This piece ends a drone's arm tube and hinges it to the hub. Datum: x outward from the hinge pin, z up from the tube's axis.

- Tube: 25.4 mm outside, 1 mm wall, starts at x = 4.5; you may drill it.
- Hinge pin: 5 mm, level, at z = −22, in two bushes 7 mm outside with 1 mm flanges, between hub cheeks 16.2 mm apart.
- Two hub screws bear on your face at x = 0, y = ±9.5, z = 10.5.
- The arm folds 90° down and must stop there against a flat hub floor, 7 mm above the pin and inboard of it.
- Latch: 12 mm wide, on a 4 × 20 mm pin at x = 14, z = 20. Its 7 mm spring stands at x = 28, z = 14.
- Cable bush: 20 mm outside, x = 0 to 4.

Loads: 25 N·m upwards in flight; folded, 50 N at 302 mm from the pin. Outdoors, 800 a year.

Hinge, stop, latch and tube seat must keep their places to each other, so I mill them from one piece of 6061-T6 and anodise it.

The body is a 30 mm octagon, 44 mm long. Its 25.5 mm bore takes 39.5 mm of tube with a thin bond film. A sawn slit with an M3 clamp screw closes the outer end, and two M2 screws hold the tube if the bond fails. The slit stops short of the hinge, which stays whole.

In flight the hub's screws press the end face 32.5 mm above the pin: 25 N·m makes 770 N over both. The knuckle is 14 mm wide, so with two bush flanges it fills 16 of the 16.2 mm. A bush goes in from each side, so the bore has a 0.4 mm chamfer at both ends: a sharp edge can shave a bush and hold its flange off the knuckle, with just 0.2 mm to spare.

A heel below the knuckle swings up under the hub's floor when the arm is folded. It lands 10.5 mm from the pin, where 50 N at the motor becomes 1,440 N. Lugs on top hold the latch pin on both sides of a 12.4 mm slot.

The model, in CadQuery:

```python
"""Arm socket."""

import math
import cadquery as cq

CLEAR = {2: 2.4, 2.5: 2.9, 3: 3.4, 4: 4.5}  # ISO 273 medium
INSIDE_R = 2.1  # milled inside corners
LEAD_IN = 0.4
JOINT_HALF = 15
HINGE_Z = -22
KNUCKLE_R = 5.5
KNUCKLE_HALF = 7
KNUCKLE_NECK = -14.5
HEEL, HEEL_REACH, HEEL_LAND, HEEL_T = 7, 12, 3, 4  # folded, the heel's land lies under the hub's floor, 10.5 from the pin: 50 N at the motor are 1440 N there; it hangs below the knuckle
BUSH_OD = 7
LATCH_Z = 20
PIVOT_X = 14
LATCH_PIN_D = 4
LUG_R = 4.5
LUG_HALF = 10
LATCH_HALF = 6
LATCH_PLAY = 0.2
SPRING_X = 28
SPRING_SEAT_D = 7.6
SPRING_LOW = 14
SOCKET_LENGTH, SOCKET_DEPTH, SOCKET_THROAT, JOINT_CHAMFER = 44, 40, 20, 4
SOCKET_SCREW_X, SOCKET_CLAMP, EAR_HALF, EAR_R = 26, (35, -18.5), 6, 3.5
SLIT, SLIT_SAW_D = 1.5, 40
SOCKET_SLIT = (36, -28)  # where the saw's centre stops
TUBE_D = 25.4
BOND_GAP = 0.1
SOCKET_FLOOR = SOCKET_LENGTH - SOCKET_DEPTH
PRESS = 0.02  # holes for dowels are reamed this much under


def belt(wheels):
    """A profile bounded like a belt that runs anticlockwise round wheels (x, z, radius); a negative radius is a hollow, none a corner."""
    wheels = [(*w, 0)[:3] for w in wheels]
    runs = []
    for (ax, az, ra), (bx, bz, rb) in zip(wheels, wheels[1:] + wheels[:1]):
        way = math.atan2(bz - az, bx - ax) - math.asin((rb - ra) / math.hypot(bx - ax, bz - az))
        out_x, out_z = math.sin(way), -math.cos(way)
        runs.append(((ax + out_x * ra, az + out_z * ra), (bx + out_x * rb, bz + out_z * rb)))
    profile = cq.Workplane("XZ").moveTo(*runs[0][0])
    for (start, end), following in zip(runs, runs[1:] + runs[:1]):
        profile = profile.lineTo(*end)
        if math.dist(end, following[0]) > 1e-6:
            profile = profile.tangentArcPoint(following[0], relative=False)
    return profile.close()


def lug(x):
    """A latch pin's lug, on top of the joint."""
    foot = JOINT_HALF + INSIDE_R
    return belt([(x + 7, JOINT_HALF - 1), (x + 7, JOINT_HALF), (x + 6.9, foot, -INSIDE_R), (x, LATCH_Z, LUG_R), (x - 6.9, foot, -INSIDE_R), (x - 7, JOINT_HALF), (x - 7, JOINT_HALF - 1)])


under, heel_z, (ear_x, ear_z) = -JOINT_HALF, HINGE_Z - HEEL_REACH, SOCKET_CLAMP

socket = (
    cq.Workplane("XY")
    .box(SOCKET_LENGTH, 2 * JOINT_HALF, 2 * JOINT_HALF, centered=(False, True, True))
    .edges("|X")
    .chamfer(JOINT_CHAMFER)
)

# clears the hub's cheeks
socket = socket.cut(
    cq.Workplane("XZ")
    .polyline([(0, under), (1.5, under), (0, under + 1.5)])
    .close()
    .extrude(JOINT_HALF, both=True)
)

# knuckle and heel
knuckle = belt([
    (0, under + 2), (-INSIDE_R, KNUCKLE_NECK, -INSIDE_R), (0, HINGE_Z, KNUCKLE_R),
    (-HEEL, heel_z + HEEL_LAND), (-HEEL, heel_z), (HEEL_T - HEEL - 1, heel_z + 1, 1),
    (0, HINGE_Z, KNUCKLE_R), (15, under - 5, -5), (16, under), (16, under + 2),
]).extrude(KNUCKLE_HALF, both=True)

# clamp's ear
ear = belt([
    (ear_x - 8, under + 1), (ear_x - 8, under), (ear_x - 7, under - INSIDE_R, -INSIDE_R),
    (ear_x, ear_z, EAR_R),
    (ear_x + 7, under - INSIDE_R, -INSIDE_R), (ear_x + 8, under), (ear_x + 8, under + 1),
]).extrude(EAR_HALF, both=True)

socket = socket.union(knuckle).union(ear).union(lug(PIVOT_X).extrude(LUG_HALF, both=True))

# room for the latch, and its spring's seat
socket = socket.cut(
    cq.Workplane("XY", origin=(0, 0, JOINT_HALF))
    .box(SOCKET_LENGTH, 2 * (LATCH_HALF + LATCH_PLAY), LATCH_Z + 2 * LUG_R - JOINT_HALF, centered=(False, True, False))
)
socket = socket.cut(
    cq.Workplane("XY", origin=(SPRING_X, 0, SPRING_LOW))
    .circle(SPRING_SEAT_D / 2)
    .extrude(JOINT_HALF - SPRING_LOW)
)

# the tube's seat with its lead-in, and the throat behind it
socket = (
    socket
    .cut(cq.Workplane("YZ", origin=(SOCKET_FLOOR, 0, 0)).circle((TUBE_D + BOND_GAP) / 2).extrude(SOCKET_DEPTH))
    .faces(">X").edges("%CIRCLE").chamfer(LEAD_IN)
    .cut(cq.Workplane("YZ").circle(SOCKET_THROAT / 2).extrude(SOCKET_FLOOR))
)

# the cut of a slitting saw in the plane y = 0
socket = socket.cut(
    cq.Workplane("XZ")
    .center(SOCKET_SLIT[0] + SLIT_SAW_D / 2, SOCKET_SLIT[1])
    .slot2D(2 * SLIT_SAW_D, SLIT_SAW_D)
    .extrude(SLIT / 2, both=True)
)

# the hinge's bore, with a lead-in for a bush at each end
socket = (
    socket
    .cut(cq.Workplane("XZ").center(0, HINGE_Z).circle(BUSH_OD / 2).extrude(KNUCKLE_HALF, both=True))
    .edges(cq.selectors.BoxSelector((-1, -KNUCKLE_HALF - 1, HINGE_Z - 1), (1, KNUCKLE_HALF + 1, HINGE_Z + 1)))
    .chamfer(LEAD_IN)
)

# the latch pin's bore, with a lead-in at the rear
socket = (
    socket
    .cut(cq.Workplane("XZ").center(PIVOT_X, LATCH_Z).circle((LATCH_PIN_D - PRESS) / 2).extrude(LUG_HALF, both=True))
    .edges(cq.selectors.NearestToPointSelector((PIVOT_X, LUG_HALF, LATCH_Z)))
    .chamfer(LEAD_IN)
)

# for the clamp's screw: clear on the near side of the slit, tapped on the far side
socket = socket.cut(
    cq.Workplane("XZ", origin=(ear_x, EAR_HALF, ear_z)).circle(CLEAR[3] / 2).extrude(EAR_HALF - SLIT / 2)
).cut(
    cq.Workplane("XZ", origin=(ear_x, 0, ear_z)).circle(3 / 2).extrude(EAR_HALF)
)

# the tube's screws, one from each side
socket = socket.cut(
    cq.Workplane("XZ").center(SOCKET_SCREW_X, 0).circle(2 / 2).extrude(JOINT_HALF, both=True)
)

result = socket
```
